- Inner shell of a left above-knee prosthetic socket. It gives the wearer's shape; a carbon laminate is wound wet around it, cured cold under vacuum, and carries the 1500 N and 199 N m of a step.
- Datum: the underside of the cup that later closes the lower end; z up.
- The cup's inside is a cone, 52 mm across at z = 4.5 and 75.4 mm at z = 20. Between it and the shell go 2.5 mm of laminate and 0.25 mm of glue, measured along the radius.
- Stump with liner, as ellipses: 75 × 74 mm at z = 29, 121 × 120 at z = 120, 149 × 141 at z = 208. Centres 0.5, 7.5 and 2 mm forward; the last tilted 14°, high at the hip.
- Metal anchor inside the lower end: 38 mm across up to z = 7, widening to 62 mm at z = 25, top at z = 29. It has four notches, 10 mm wide, from 24.5 mm radius outward, and must not twist.
- A 16 mm air valve sits at z = 62, in front on the inner side.
- The thigh, in a 3 mm silicone liner, rests on the brim all day.
- 1,000 a year, no two alike.

No two shells are alike, so a mould would be used once. I print each in PETG, straight from the wearer's measure. The laminate takes the load and cures cold, so the shell's wall only has to keep its shape while tape is wound on it and the vacuum presses on it with 0.1 MPa. A wall of 3.0 to 3.2 mm does that: at 75 mm radius, 179 mm length and a modulus of 2000 MPa it buckles at 0.92 × 2000 × (3/75)^2.5 × 75/179 = 0.25 MPa.

The brim's last 8 mm stand free of the laminate and carry the thigh themselves. They are 6 mm thick at the root. A pressure of 0.1 MPa on their 10.6 mm of slope bends them with 0.1 × 10.6 × 5.3 × 6/6² = 0.9 MPa, which PETG bears all day.

The lower end is a cone with a seat for the anchor. The seat is 0.25 mm larger in radius for glue, and its top is 0.25 mm higher than the anchor's, at z = 29.25. If the whole seat were raised like that, only 0.07 mm would be left on the anchor's cone, less than a print's own error. So both ends of the seat's cone lie 0.33 mm lower, at z = 6.92 and 24.92, which gives 0.25 mm there too. Four ribs, 9.5 mm wide, stand in the anchor's notches and stop it twisting. The room for the stump ends in a 7 mm radius at the anchor's rim, so there is no sharp corner under the liner.

The valve gets a flat boss of 28 mm with a 16.4 mm hole. Its foot is drawn out to 58 mm along the socket, so the underside prints without support. The brim bells out on a 25 mm radius, and its edge is rounded to 3 mm, so that it doesn't cut into liner and thigh.

The model, in CadQuery:

```python
"""Socket."""

import math
import cadquery as cq

LEAD = 0.5  # lead-in of bores and shafts
SOCKET_PLAY = 0.1
CUP_R = 26
CUP_ANGLE = 37
CUP_FLOOR = 3
SOCKET_END = 4.5
CONE_TOP, CONE_WRAP, BOWL_R = 21, 2.5, 7
SOCKET_SECTIONS = [(29, 43, -42, 43, 0, 2.3, 5.5), (45, 49, -42.5, 54.5, 0, 2, 5.3), (75, 57, -47, 66, 0, 1.7, 4.9), (120, 65, -57, 72, 4, 1.4, 4.5),
                   (165, 72, -66, 75, 9, 1.4, 4.5), (208, 79, -73, 77, 14, 1.4, 4.5)]  # set forward, so that its back clears the artificial calf when the knee is fully bent, even if the socket is set at a tilt on the knee
FLARE_R, FLARE_ANGLES = 25, (8, 19, 30, 41, 52)  # the brim bells out, and its edge is rolled
BRIM_W, BRIM_EDGE, BRIM_R = 15, 4.5, 3
ANCHOR_D, ANCHOR_RIM, ANCHOR_H, ANCHOR_LAND = 38, 62, 29, 4
ANCHOR_GLUE, ANCHOR_SEAT = 0.25, (0.25, 0.25, -0.08, -0.08, 0.25)  # the socket's seat is this much wider, and each corner this much higher; the cone's two ends lie lower, which leaves 0.25 for the glue there too
KEYS, KEY_W, KEY_R = 4, 10, 24.5  # ribs of the socket stand in notches of the anchor, against twist
VENT_D, VENT_BOSS, VENT_BOSS_H, VENT_FOOT, VENT_Z, VENT_ANGLE = 16, 28, 8, (58, 36), 62, 50  # the suction valve, in front on the inner side


def polar(r, angle):
    return r * math.cos(math.radians(angle)), r * math.sin(math.radians(angle))


def loft(rings, ruled=False):
    return cq.Workplane(obj=cq.Solid.makeLoft(list(rings), ruled))


def cup_r(z):
    """The cup's inside radius at a height."""
    return CUP_R + (z - SOCKET_END) * math.tan(math.radians(CUP_ANGLE))


ANCHOR_OUTSIDE = [(ANCHOR_D / 2 - LEAD, CUP_FLOOR), (ANCHOR_D / 2, CUP_FLOOR + LEAD), (ANCHOR_D / 2, CUP_FLOOR + ANCHOR_LAND), (ANCHOR_RIM / 2, ANCHOR_H - ANCHOR_LAND), (ANCHOR_RIM / 2, ANCHOR_H)]
BRIM = SOCKET_SECTIONS[-1]
FLARE = [cq.Vector(*polar(FLARE_R, angle)) - cq.Vector(*polar(FLARE_R, FLARE_ANGLES[0])) for angle in FLARE_ANGLES]  # outward (as a negative inset) and upward from the last section
BRIM_INSET, BRIM_H = BRIM[6] - BRIM_W, FLARE[-1].y


def socket_ring(section, inset=0, rise=0):
    """An ellipse so far inside a section of the socket, and so far over it."""
    z, half, back, front, tilt = section[:5]
    c, s = polar(1, tilt)
    plane = cq.Plane(origin=(0, 0, z + rise), xDir=(c, 0, -s), normal=(s, 0, c))
    return cq.Workplane(plane).moveTo(0, (back + front) / 2).ellipse(half - inset, (front - back) / 2 - inset).val()


def socket_skin():
    """The laminate's inside."""
    radii = {z: cup_r(z) - ANCHOR_GLUE - CONE_WRAP - SOCKET_PLAY for z in (SOCKET_END, CONE_TOP)}
    rings = [socket_ring(section, section[5] + SOCKET_PLAY) for section in SOCKET_SECTIONS]
    return (
        loft([*(socket_ring((z, r, -r, r, 0)) for z, r in radii.items()), rings[0]], ruled=True)
        .union(loft(rings))
        .union(loft([rings[-1], socket_ring(BRIM, BRIM_INSET, BRIM_H - BRIM_EDGE)]))
    )


def socket_room():
    """The room for the stump, which ends in a bowl on the anchor's rim."""
    room = loft(socket_ring(section, section[6]) for section in SOCKET_SECTIONS)
    return room.faces("<Z").edges().fillet(BOWL_R)


def vent_plane():
    """The valve's seat, 2 mm over the laminate's outside; its x axis points up along the socket."""
    skin = loft(socket_ring(section) for section in SOCKET_SECTIONS)
    start, way = cq.Vector(0, 0, VENT_Z), cq.Vector(*polar(1, VENT_ANGLE))
    ray = cq.Edge.makeLine(start, start + way * 200).intersect(skin.val())
    point = max((v.Center() for v in ray.Vertices()), key=lambda p: (p - start).Length)
    normal = skin.faces("not %PLANE").val().normalAt(point)
    up = normal.cross(cq.Vector(*polar(1, VENT_ANGLE + 90)))
    return cq.Plane(origin=point + normal * 2, xDir=up, normal=normal)


def vent_boss(plane):
    """Its foot is drawn out along the socket, so that its underside prints without support."""
    return (
        cq.Workplane(plane)
        .workplane(offset=-VENT_BOSS_H)
        .ellipse(VENT_FOOT[0] / 2, VENT_FOOT[1] / 2)
        .workplane(offset=VENT_BOSS_H)
        .circle(VENT_BOSS / 2)
        .loft()
    )


def anchor_seat():
    corners = [(r + ANCHOR_GLUE, z + rise) for (r, z), rise in zip(ANCHOR_OUTSIDE, ANCHOR_SEAT)]
    keys = (
        cq.Workplane("XY")
        .polarArray(KEY_R + KEY_W, 0, 360, KEYS)
        .slot2D(2 * (KEY_W - ANCHOR_GLUE), KEY_W - 2 * ANCHOR_GLUE)
        .extrude(2 * ANCHOR_H)
    )
    return (
        cq.Workplane("XZ")
        .polyline(corners + [(0, corners[-1][1]), (0, corners[0][1])])
        .close()
        .revolve(360, (0, 0, 0), (0, 1, 0))
        .cut(keys)
    )


vent = vent_plane()
socket = (
    socket_skin()
    .union(vent_boss(vent))
    .union(loft(socket_ring(BRIM, BRIM_INSET, rise) for rise in (BRIM_H - BRIM_EDGE, BRIM_H)))
    .cut(socket_room())
    .cut(loft(socket_ring(BRIM, BRIM[6] + step.x, step.y) for step in FLARE))
)
socket = socket.faces("%PLANE").faces(">Z").edges().fillet(BRIM_R)
socket = socket.cut(anchor_seat())
socket = socket.cut(cq.Workplane(vent).circle((VENT_D + 0.4) / 2).extrude(-12))

result = socket
```
